- Seals the lid over a robot's backup cells against dust and splashed water. The lid comes off whenever the cells are changed.
- Datum: the lid's middle.
- Lid: 72 × 104 mm outside, corners of 6 mm radius, with a 4 mm wall along its sides. Four M4 screws at ±30, ±46 mm.
- Seat: a flat aluminium plate.
- Inside the lid stand a battery holder, 50 × 58 mm with feet to ±38.5 mm lengthwise, and a cable grommet 14 mm across at −15, −38 mm.
- 5 to 40 °C, no oil.
- Quantity: 150 a year.

EPDM resists water and ageing, and it recovers after being squeezed, which matters under a lid that is opened again. The gasket is 2 mm thick and is drawn down to 1.7 mm, a squeeze of 15%.

The outside follows the lid. The opening is 60 × 92 mm, which leaves a band 6 mm wide, so the lid's 4 mm wall still lands on rubber if the gasket sits a little off.

At the corners the band has to go round the screws. A corner radius of 18 mm in the opening leaves about 5 mm of rubber between it and each 4.5 mm hole, and still clears the grommet by half a millimetre.

At 150 a year it is laser cut from sheet, with no die to make.

The part in CadQuery (millimetres):

```python
"""Battery gasket."""

import cadquery as cq

CLEAR = {3: 3.4, 4: 4.5, 5: 5.5, 6: 6.6, 8: 9, 10: 11, 12: 13.5, 16: 18}
GASKET = 2


def grid(xs, ys):
    return [(x, y) for x in xs for y in ys]


def both(size):
    return -size, size


CELLS_LID, CELLS_ROOM, CELLS_LID_POINTS = (72, 104, 6), (64, 96, 22), grid(both(30), both(46))


def rounded_plate(width, length, radius):
    return cq.Workplane("XY").rect(width, length).extrude(GASKET).edges("|Z").fillet(radius)


def make_gasket(outside, opening, points, d):
    """A flat gasket on z = 0, with the holes of its cover."""
    holes = cq.Workplane("XY").pushPoints(points).circle(d / 2).extrude(GASKET)
    return rounded_plate(*outside).cut(rounded_plate(*opening)).cut(holes)


result = make_gasket(CELLS_LID, [size - 4 for size in CELLS_ROOM], CELLS_LID_POINTS, CLEAR[4])
```
